A plastic cap closes a robot joint's round housing along a slanted cut. The seal between them must keep out dust and splashes, and survive the cap's removal for service.

- Housing wall: 120 outside, 112 inside, cut at 24° to square
- Cap wall above it: 120 outside, 116 inside, same slant
- Gap between the two rims: 1.3 mm, fixed by the cap's own supports
- Ribs on the cap reach down past the seal, within a 111.2 circle seen along the housing's axis
- Nothing may show outside the joint
- Needed: 1000 a year

Since the supports fix the gap, the seal needs only to fill it softly. Foam sheet 2 mm thick, squeezed to 1.3, is pressed by 35% and doesn't lift the cap. It stays a flat ring, so a steel-rule die cuts it in one stroke; a moulded seal would need a much dearer tool for no gain.

A cut at 24° turns the round wall into an oval, longer by 1 / cos 24°. The outside is 130.0 × 118.8 mm, which keeps the edge 0.6 inside the housing's skin at the narrow sides. The inside is 123.9 × 113.2, so the ribs pass with 1 mm to spare there.

The cap's wall is the narrower one. It overlaps the foam by 59.4 − 58 = 1.4 mm at the narrow sides, and by 1.2 mm at the high end, where the foam's edge leans inward. That is the sealing width.

Both hold only while the ring lies in place. The ribs alone would let it slip 1 mm sideways, so it could show by 1 − 0.6 = 0.4 mm on one side and seal on only 1.4 − 1 = 0.4 mm on the other. The foam is therefore self-adhesive on one face, and the ring is stuck to the housing's rim. It then also stays put when the cap comes off.

The ends decide how far inside the edge must lie. It is cut square, so between rim and cap it leans 1.3 × sin 24° = 0.53 mm toward the low end. The ring is stuck 0.9 mm inside the skin at the low end and 0.3 mm at the high end, which shares the lean between them: at its nearest, the foam is 0.6 − 0.26 = 0.34 mm inside. An edge only 0.3 mm inside at the narrow sides would leave 0.04 mm here, closer than foam can be placed. A gauge ring in the housing's bore sets it within 0.3 mm, so nothing shows, and 1.2 − 0.3 = 0.9 mm of seal remains at the high end.

The model, in build123d:

```python
"""Large cap gasket."""

from math import cos, radians
from build123d import *

GASKET_T = 2


class LARGE:
    """The large joint's housing."""

    d = 120
    wall = 4
    rim = (36, 24)  # height over the branch's axis, and slope


def gasket_ovals(m):
    """Half axes of the gasket's outer and inner edge."""
    return [(r / cos(radians(m.rim[1])), r) for r in (m.d / 2 - 0.6, m.d / 2 - m.wall + 0.6)]


m = LARGE

outer, inner = gasket_ovals(m)
with BuildPart() as gasket:
    with BuildSketch():
        Ellipse(*outer)
        Ellipse(*inner, mode=Mode.SUBTRACT)
    extrude(amount=GASKET_T)  # the face at z = 0 is self-adhesive, and sticks to the housing's rim

result = gasket.part
```
